- Two of these grip a woven cotton wick and move it up and down: 200,000 a year.
- Datum: the wheel's axis.
- The wick is 2 mm thick. Its near face is 3.5 mm from the axis, and a fixed steel wall backs it at 5.5 mm.
- The wheel reaches the wick through a window 1.3 mm wide and 10 mm high, and its sides also stop the shaft from moving endwise.
- It must enter the wick by 0.5 to 1.1 mm after play of up to 0.3 mm, and must not cut the weave.
- It slides on a 2.5 mm brass shaft, which is then squeezed on both sides of it so that metal flows into its bore. It must not slip on the shaft.
- Each wheel passes on about 1 N of pull to the wick.

A flat star is enough for 1 N, and one press stroke can pierce and blank it. I use 0.8 mm C260 brass, which leaves 0.25 mm on each side in the window, and tumble it lightly to take off burrs.

Twelve teeth reach 4.55 mm from the axis. With a tooth pointing straight at the wick the bite is 1.05 mm; with two teeth astride it is 0.90 mm. After 0.3 mm of play at least 0.6 mm remains. The tips stay 0.95 mm from the backing wall.

The roots lie at 3.4 mm, just short of the wick's face, so the teeth do the gripping and the valleys don't rub. Tips and roots are rounded to 0.3 mm, to press into the weave without cutting it.

The bore is 2.6 mm, an easy slide on the shaft. Two opposite keyways, 0.9 mm wide and 3.2 mm over both, take the metal that swells from the squeezed shaft.

The part in FreeCAD (millimetres):

```python
"""Star wheel."""

from math import cos, radians, sin
import FreeCAD as App
import Part
from FreeCAD import Vector

PLATE = 0.8
SHAFT_D = 2.5
WHEEL_R = 4.5
WHEEL_TEETH, TOOTH_TIP, TOOTH_ROOT, TOOTH_CORNER = 12, WHEEL_R + 0.5, 3.2, 0.3  # tip before rounding
WHEEL_BORE, KEY_SPAN, KEY_W, KEY_CORNER = SHAFT_D + 0.1, 3.2, 0.9, 0.2


def polar(r, angle):
    return Vector(r * cos(radians(angle)), r * sin(radians(angle)), -PLATE / 2)


def upright_edges(shape):
    return [e for e in shape.Edges if e.BoundBox.ZLength > PLATE / 2]


def wheel_bore():
    key = Part.makeBox(KEY_SPAN, KEY_W, PLATE, Vector(-KEY_SPAN / 2, -KEY_W / 2, -PLATE / 2))
    key = key.makeFillet(KEY_CORNER, upright_edges(key))
    return Part.makeCylinder(WHEEL_BORE / 2, PLATE, Vector(0, 0, -PLATE / 2)).fuse(key)


def star(points, tip, root):
    return [polar(root if k % 2 else tip, 180 * k / points) for k in range(2 * points)]


outline = star(WHEEL_TEETH, TOOTH_TIP, TOOTH_ROOT)
wheel = Part.Face(Part.makePolygon(outline + outline[:1])).extrude(Vector(0, 0, PLATE))
wheel = wheel.makeFillet(TOOTH_CORNER, upright_edges(wheel))

result = wheel.cut(wheel_bore())
Part.show(result)
```
